- Shows, without power, which of two sources a switch has selected: green behind one of two small windows, with a fixed red surface left visible behind the other.
- Datum: the handle's pivot axis; z from the frame's web, toward the partition at z 15.7.
- Handle: rests 12° above or below forward and can go 4° further. It offers a stub about 5.5 mm across, from z 0 to 3.8, with a flat 2.2 mm behind the axis from z 0.3.
- Windows: centred 3.8 mm above and below the axis at z 8.1; each 2.4 mm high and 5.4 mm wide across the case.
- Front cover: inner face 18.1 mm forward of the axis.
- Red surface: outer radius 16.2 mm. It leaves a way for a support 6.8 mm above and below the axis, up to z 3.6.
- No load but its own weight and the jerk of the throw. 100,000 yearly.

The indicator must follow the handle exactly and be green all through, so it is moulded in green PA6 and pressed on the stub.

- The hub has a D-shaped bore, 5.34 mm across, on the 5.5 mm stub. The flat sets the angle, so it cannot be fitted wrongly turned.
- A flat arm, 4 mm wide and 1.8 mm thick, runs close to the web, through the way left in the red surface.
- The vane is a curved strip 1.2 mm thick with an outer radius of 17.8 mm. It passes 0.3 mm inside the cover and 0.4 mm outside the red surface.
- It spans 10° each way. At rest it covers heights from 0.6 to 6.7 mm; the window needs 2.6 to 5.0 mm. The other window stays clear.
- The vane ends 0.3 mm from the partition, and the hub lies 0.3 mm from the web, so the flag cannot come off its stub.

The model, in FreeCAD:

```python
"""Flag, drawn about the handle's pivot axis with +x forward. Here the frame's web lies at z -7.3, not at z 0, and the partition at z 8.4."""

import math

import FreeCAD as App
import Part
from FreeCAD import Vector

DRAFT = 0.5
PARTITION = 8.4
PLATE = 1.8
DRUM_R = 17.7
AXLE = 5.6
FLAG_X = -7
FLAG_T = 1.2
FLAT = 2.2


def turned(u, v, angle):
    """A sketch point, turned about the origin."""
    return App.Rotation(Vector(0, 0, 1), angle).multVec(Vector(u, v, 0))


def sector(radius, thickness, half_angle, start, end, draft=DRAFT):
    """Part of a ring about the origin, centred on +x, narrowing by the draft on the way up."""
    height = end - start
    inset = height * math.tan(math.radians(draft))
    base = Vector(0, 0, start)
    inner = radius - thickness
    ring = Part.makeCone(radius, radius - inset, height, base).cut(
        Part.makeCone(inner, inner + inset, height, base))
    # the seams go to -x, clear of the sector
    ring = ring.rotated(Vector(0, 0, 0), Vector(0, 0, 1), 180)

    # leaning the wedge towards +x moves both of its sides inwards by the inset
    corners = [Vector(0, 0, 0), turned(60, 0, -half_angle), turned(60, 0, half_angle)]
    triangle = Part.Face(Part.makePolygon([p + base for p in corners + corners[:1]]))
    lean = inset / math.sin(math.radians(half_angle))
    return ring.common(triangle.extrude(Vector(lean, 0, height)))


arm = Part.makeBox(DRUM_R - 0.5, 4, PLATE, Vector(0, -2, FLAG_X))
hub = Part.makeCylinder(4.2, 3, Vector(0, 0, FLAG_X))
vane = sector(DRUM_R + 0.1, FLAG_T, 10, FLAG_X, PARTITION - 0.3)  # the partition keeps the flag on its stub

bore = Part.makeCylinder(AXLE / 2 - 0.13, 3, Vector(0, 0, FLAG_X))
bore = bore.cut(Part.makeBox(AXLE - FLAT, 2 * AXLE, 3, Vector(-AXLE, -AXLE, FLAG_X)))

flag = hub.multiFuse([arm, vane]).removeSplitter().cut(bore)

result = flag.removeSplitter()
Part.show(result)
```
